A laser fibre runs in a corrugated hose that arches over a robot arm. The mast holds up the ring that grips this hose, above a plate on the elbow.

Heights are from the plate's upper face.
- The plate is 8 mm thick with a Ø17 hole.
- The ring is a bought holder. Its boss has an M16 thread, 32 deep, and the ring's centre lies 34 above the mast's upper end and 62 to one side.
- That centre must stand 480 to 520 high.
- Holder and hose together weigh about 3 kg. Fast moves double that, so 60 N may pull at the ring from any side.
- The height should be adjustable a little when it is fitted.
- The hall is dry, with some spatter.
- Need: 200 a year.

The holder asks for M16, so a plain Ø16 bar is the simplest mast, with the same thread cut at both ends. It is 490 mm long. The lower thread is 48 mm long and takes one nut above the plate and one below it, which clamp the mast and set its height. With its lower end 27 mm under the plate's top, the ring's centre stands at 497.

The weakest section is the thread root just above the upper nut, about Ø13.5. There 60 N at 482 mm makes 29 N m and 118 MPa. Bright 42CrMo4 bar takes that as a single pull with plenty in hand; how long the thread root lasts under repeated pulls is to be tested. The ring then sways about 3 mm, which a hose does not mind.

The bar keeps its drawn surface. Only the ends are chamfered and threaded, and it is blackened against rust.

The part in FreeCAD (millimetres):

```python
"""Mast. It stands along z; z = 0 is its lower end, 27 below the plate's upper face."""

import FreeCAD as App
import Part
from FreeCAD import Vector

LEAD = 0.5  # lead-in chamfer

MAST_D = 16
MAST_L = 490

mast = Part.makeCylinder(MAST_D / 2, MAST_L)
ends = [e for e in mast.Edges if isinstance(e.Curve, Part.Circle)]
result = mast.makeChamfer(LEAD, ends)
Part.show(result)
```
